Cover the left side of the rower's support arm between two level seams, at heights of 409 and 542 mm. Coordinates are (forward of the drum axis, height above the floor); depth is from the centre plane.

- Steel cheeks: outer faces 43 mm deep, inner 40. Their upper edge climbs forward at 31 degrees, 86 mm above a parallel through the drum axis (0, 760), from a level part at 428.
- The right-hand cover meets yours at the centre plane. Its 8.5 mm bosses stand 9 mm inside the right cheek at (-490, 422) and (-348, 460); the left cheek has 17.5 x 18.5 mm holes there.
- Dial: 50 mm across, square to the slope at (-606, 496). Cross bar: 40 x 12 mm at (-805, 401), tilted 48 degrees.
- Front leg with trim: 60 mm behind to 72 ahead of an axis through (81, 66), leaning back 39 degrees. The trim ends 522 mm up this axis.
- Seat rail: runs rearward from -854, with its top at 432.5. The cheeks end 8 mm ahead of it.
- Footrests begin 55 mm deep.

Knocks and sweat only. 4,000 a year.

It is a large, unloaded, visible cover, so it is an ABS moulding with a 2.5 mm wall. The side skin lies on the cheek and ends 45.5 mm deep, well inside the footrests. A rim turns in over the arm's upper edge, about 1 mm clear of the steel, and reaches the centre plane, where it meets the right cover.

Both seam edges stop 0.4 mm short. The skin and rim are notched for dial, cross bar and leg.

Two long screw wells pass through the left cheek to the inside of the right one. Each tip takes a boss of the other cover, and a 4.2 mm tapping screw clamps both covers from the left, so the right side shows no screws. The wells widen from 13.5 to 16.5 mm for draft and still clear the 17.5 mm holes.

Over some 750 mm of length, shrinkage varies, so sockets and screw holes are 1 mm longer than wide.

The part in CadQuery (millimetres):

```python
"""Middle left shroud."""

import math
import cadquery as cq

WALL, DRAFT = 2.5, 0.6  # of mouldings, and of their ribs and bores
CLEAR = {3: 3.4, 4: 4.5, 5: 5.5, 6: 6.6, 8: 9}  # clearance holes, ISO 273
BOSS_D, BOSS_H = 8.5, 12  # for 4.2 tapping screws
BOSS_PLAY = 1  # long mouldings vary in length, so their bosses stand in slots that are so much longer than wide
FRONT_X = 122
FOOT_Z = 22
PLINTH = 44
LEG_LEAN = 39
LEG_DEPTH = 120
LEG_IN = 41
FASCIA_TO = 522
FASCIA_H = 12
RAIL_X = -854
RAIL_Z = 432.5
RAIL_SLOPE = 1.5
RAIL_WAIST = 48.5
TONGUE_PLAY = 0.5
STEP_X = -980
STEP_Z = 254
STEP_ANGLE = 48
PLATFORM_H = 26
CROSS_W = 40
CROSS_H = 12
SHAFT_Z = 760
CHEEK_IN = 40
CHEEK_T = 3
CHEEK_OUT = CHEEK_IN + CHEEK_T
SLOPE, SLOPE_OVER, SLOPE_UNDER, SHROUD_TOP = 31, 90, 98, 432
SHROUD_Y = CHEEK_OUT + WALL
TIERS = {"lower": (250, 409), "middle": (409, 542), "upper": (542, 900)}
SHROUD_SCREWS = {"lower": [(-740, 393), (-310, 388)], "middle": [(-490, 422), (-348, 460)], "upper": [(-380, 610), (-200, 558)]}
DIAL_AT = -655
DIAL_D = 50


def turned(origin, angle, x, y):
    """A point of a frame that is turned in the plane of cheeks and shrouds."""
    a = math.radians(angle)
    return (origin[0] + x * math.cos(a) - y * math.sin(a),
            origin[1] + x * math.sin(a) + y * math.cos(a))


def leg_point(out, along):
    return turned((FRONT_X - LEG_IN, FOOT_Z + PLINTH), LEG_LEAN, out, along)


def slope_point(along, over):
    return turned((0, SHAFT_Z), SLOPE, along, over)


def step_point(x, y):
    return turned((STEP_X, STEP_Z), STEP_ANGLE, x, y)


def leg_edge(out, height):
    """The point at a height on a line that runs up the front leg, so far ahead of its middle."""
    return leg_point(out, (height - leg_point(out, 0)[1]) / math.cos(math.radians(LEG_LEAN)))


def slope_edge(over, height):
    """The point at a height on a line that runs up the support arm, so far above the shaft."""
    return slope_point((height - slope_point(0, over)[1]) / math.sin(math.radians(SLOPE)), over)


# the cross bar lies on the beam
corner = step_point(1 - CROSS_W / 2, 1 - PLATFORM_H - CROSS_H)
beam = turned((RAIL_X, RAIL_Z), -RAIL_SLOPE, 0, 1 - RAIL_WAIST - TONGUE_PLAY)
rail_angle = math.radians(RAIL_SLOPE)
CROSS_AT = ((beam[0] - corner[0]) * math.sin(rail_angle)
            + (beam[1] - corner[1]) * math.cos(rail_angle)) / math.sin(math.radians(STEP_ANGLE + RAIL_SLOPE))


def shroud_hull(inset):
    """The hull around the middle tier, open-ended above and below it."""
    front, depth = LEG_DEPTH / 2 + FASCIA_H - inset, SHROUD_Y - inset
    neck = leg_edge(LEG_DEPTH / 2 + FASCIA_H, 519)
    chin = slope_point(-150, -SLOPE_UNDER)
    back, top, high = RAIL_X + 2 + inset, SHROUD_TOP - inset, chin[1] - inset

    # the valley between the level top and the slope
    valley = slope_edge(SLOPE_OVER - inset, top)
    run = (120 + inset) * math.tan(math.radians(SLOPE / 2))
    main = (
        cq.Workplane("XY")
        .moveTo(back, 285)
        .lineTo(back, top - (6 - inset))
        .tangentArcPoint((back + 6 - inset, top), relative=False)
        .lineTo(valley[0] - run, top)
        .tangentArcPoint(turned(valley, SLOPE, run, 0), relative=False)
        .lineTo(*slope_edge(SLOPE_OVER - inset, high))
        .lineTo(*leg_edge(front, high))
        .lineTo(*leg_edge(front, 285))
        .close()
        .extrude(depth, taper=0.7)
    )

    # the part that juts out over the front leg
    root = (2 * neck[0] - chin[0], 2 * neck[1] - chin[1])
    jut = cq.Workplane("XY").polyline([root, chin, (root[0], chin[1])]).close()
    if inset:
        jut = jut.offset2D(-inset, "intersection")
    return main.union(jut.extrude(depth, taper=0.7))


tier = "middle"
low, high = TIERS[tier]
inside = SHROUD_Y - WALL

# outer skin, cut to its tier
band = (
    cq.Workplane("XY", origin=(-350, (low + high) / 2, SHROUD_Y))
    .rect(1100, high - low - 0.8)
    .extrude(-SHROUD_Y, taper=DRAFT)
)
body = (
    shroud_hull(0)
    .faces(">Z").edges("not (>Y or <Y)").fillet(2)
    .intersect(band)
    .cut(shroud_hull(WALL))
)

# opening for the front leg and its fascia
leg_opening = (
    cq.Workplane("XY")
    .polyline([leg_point(x, z) for x, z in
               ((-61.5, 100), (90, 100), (90, FASCIA_TO + 1.5), (-61.5, FASCIA_TO + 1.5))])
    .close()
    .extrude(inside, taper=0.7)
)
body = body.cut(leg_opening)

# openings for the cross bar and the dial
cross_x, cross_y = step_point(CROSS_AT, -PLATFORM_H - CROSS_H / 2)
cross_opening = (
    cq.Workplane("XY")
    .rect(CROSS_W + 6, CROSS_H + 6)
    .extrude(50 - (inside - 1))
    .edges("|Z").fillet(6)
    .rotate((0, 0, 0), (0, 0, 1), STEP_ANGLE)
    .translate((cross_x, cross_y, inside - 1))
)
dial_x, dial_y = slope_point(DIAL_AT, SLOPE_OVER - 4)
slope_angle = math.radians(SLOPE)
dial_opening = (
    cq.Workplane(cq.Plane(origin=(dial_x, dial_y, 0), xDir=(0, 0, 1),
                          normal=(-math.sin(slope_angle), math.cos(slope_angle), 0)))
    .workplane(offset=-5)
    .circle((DIAL_D + 1) / 2)
    .extrude(15)
)
body = body.cut(cross_opening).cut(dial_opening)

# screw wells; their tips take the bosses of the mating moulding
tip, seat, socket, bore = -CHEEK_IN, BOSS_H + 3 - inside, BOSS_H - CHEEK_T, 9.2
for x, y in SHROUD_SCREWS[tier]:
    post = cq.Workplane("XY", origin=(x, y, tip)).circle((bore + 4.3) / 2).extrude(SHROUD_Y - tip, taper=-1)
    shaft = cq.Workplane("XY", origin=(x, y, seat)).circle(bore / 2).extrude(SHROUD_Y - seat, taper=-1)
    screw_slot = (
        cq.Workplane("XY", origin=(x, y, tip))
        .slot2D(CLEAR[4] + BOSS_PLAY, CLEAR[4])
        .extrude(seat - tip)
    )
    boss_slot = (
        cq.Workplane("XY", origin=(x, y, tip + socket))
        .slot2D(BOSS_D + 0.4 + BOSS_PLAY, BOSS_D + 0.4)
        .extrude(-socket, taper=-DRAFT)
    )
    body = body.union(post).cut(shaft).cut(screw_slot).cut(boss_slot)

result = body.mirror("XY")
```
